The control box of a lift table stands beside the pump motor, on the same steel base plate. Design its support. The yearly need is 400.

Use the centre of the box's back as datum. The box is 170 mm wide and 120 mm high, and is fixed from inside by four M4 x 10 screws, 79 mm to each side and 54 mm above and below the datum; its wall takes 4 mm of their length. The base plate's top is 72 mm below. Behind the box lies the motor, its axis level with the datum and its ribs 7 mm from the box's back. It runs at 2800 rpm, shakes, and needs air.

The box weighs about 2 kg with its gear. Keep the weight down: the whole table is lifted by hoist.

Only 7 mm separate box and motor, so the support is a single flat plate standing on edge. I use 5 mm S235, laser cut and welded along its 170 mm foot to the base plate. That leaves 2 mm to the motor's ribs.

The plate covers the box's outline and runs on down to the base plate, 132 mm high in all. Four M4 threads match the box's screws. They reach 6 mm past its wall and so use the full 5 mm of thread, about seven turns; no nuts have to be held in the narrow gap.

A window of 120 x 80 mm in the middle saves 0.37 kg and gives the motor's ribs the full 7 mm of air where they come closest. The frame left round it is at least 20 mm wide, which is stiff enough for a 2 kg box. The top corners are rounded to match the box.

The part in CadQuery (millimetres):

```python
"""Box bracket."""

import cadquery as cq

PLATE = 5
UNIT_Z = 90
WELD_NUT_H = 8
UNIT_PLATE_Z = PLATE + WELD_NUT_H
MANIFOLD_FOOT = UNIT_PLATE_Z + PLATE - UNIT_Z
BOX_L = 170
BOX_W = 120
BOX_R = 6
LID_SCREWS = [(x * (BOX_L / 2 - BOX_R), y * (BOX_W / 2 - BOX_R)) for x in (-1, 1) for y in (-1, 1)]

window = (
    cq.Workplane("XY")
    .rect(BOX_L - 50, BOX_W - 40)
    .extrude(PLATE)
    .edges("|Z")
    .fillet(10)
)

result = (
    cq.Workplane("XY", origin=(0, MANIFOLD_FOOT, 0))
    .box(BOX_L, BOX_W / 2 - MANIFOLD_FOOT, PLATE, centered=(True, False, False))
    .edges("|Z and >Y")
    .fillet(BOX_R)
    .cut(window)
    .faces(">Z")
    .workplane(origin=(0, 0, PLATE))
    .pushPoints(LID_SCREWS)
    .hole(4)
)
```
